Seals one compressed-air line across the joint of a robot tool changer each time the two halves close. Heights are from the robot half's face.
- Seat in the robot half: 17 mm bore, from −10 to −5 mm, opened to 21 mm from there to the face. A 10 mm air hole leads on from its floor.
- Tool half, closed: a 21 mm recess 1 mm deep; from its floor a 16.5 mm mouth narrows at 30° a side to a 9 mm air way.
- A stiff sleeve, 12.4 mm outside and 9.5 mm long, goes inside from the seat end.
- 7 bar, oil mist, thousands of closings. The halves may meet 0.1 mm off centre.
- Replaced by hand from the front.
- 3,600 a year.

Oil mist points to NBR, and 3,600 a year pays for a mould. The mould parts under the head, away from the sealing shoulder and cone.

The stem is 17.4 mm in a 17 mm seat, so it holds by its own grip and pulls out from the front. Its 12 mm bore takes the sleeve.

The 20 mm head steps to 18.4 mm, and this shoulder stands 2.5 mm proud of the face. The tool's recess is 1 mm deep, so closing pushes the shoulder back 1.5 mm. With 5 mm of free stem below, that squeezes 7.5 mm of rubber by a fifth. The wider part of the seat gives the head room to sink and the stem room to bulge.

A 3 mm cone with the mouth's own 30° finds the tool's air way and makes a second line of contact. The air passes through an 11.5 mm bore.

CAD program (build123d, mm):

```python
"""Air bushing. z = 0 is the floor of its seat, so the robot half's face is at z = 10; z runs toward the tool half."""

import math
from build123d import *

def tan(degrees):
    return math.tan(math.radians(degrees))


EDGE = 0.5  # width of the lead-in at the stem's end, along the radius
LEAD = 1  # height of that lead-in
SEAT_D, SEAT_DEPTH, BUSHING_GRIP = 17, 10, 0.4
BUSHING_D, BUSHING_RIM, BUSHING_ROUND = 20, 1.6, 0.5
BUSHING_STEP_D, BUSHING_SHOULDER = 18.4, 2.5
CONE_D, CONE_H, CONE_ANGLE, BUSHING_BORE_D = 16.5, 3, 30, 11.5
SLEEVE_D = 12
SLEEVE_L = 9.5


def half_section(*points):
    """Half of a turned section through (radius, z) corners; a third number rounds that corner."""
    with BuildSketch() as section:
        with BuildLine():
            Polyline(*[p[:2] for p in points], close=True)
        make_face()
        for r, z, radius in (p for p in points if len(p) == 3):
            fillet(section.vertices().sort_by_distance((r, z))[0], radius)
    return Plane.XZ * section.sketch


r, step, stem = BUSHING_D / 2, BUSHING_STEP_D / 2, (SEAT_D + BUSHING_GRIP) / 2
rim, shoulder = SEAT_DEPTH + BUSHING_RIM, SEAT_DEPTH + BUSHING_SHOULDER
with BuildPart() as bushing:
    revolve(half_section(
        (SLEEVE_D / 2, 0), (stem - EDGE, 0), (stem, LEAD), (stem, SEAT_DEPTH), (r, SEAT_DEPTH),
        (r, rim, BUSHING_ROUND), (step, rim), (step, shoulder, BUSHING_ROUND), (CONE_D / 2, shoulder),
        (CONE_D / 2 - CONE_H * tan(CONE_ANGLE), shoulder + CONE_H), (BUSHING_BORE_D / 2, shoulder + CONE_H),
        (BUSHING_BORE_D / 2, SLEEVE_L), (SLEEVE_D / 2, SLEEVE_L)), Axis.Z)

result = bushing.part
```
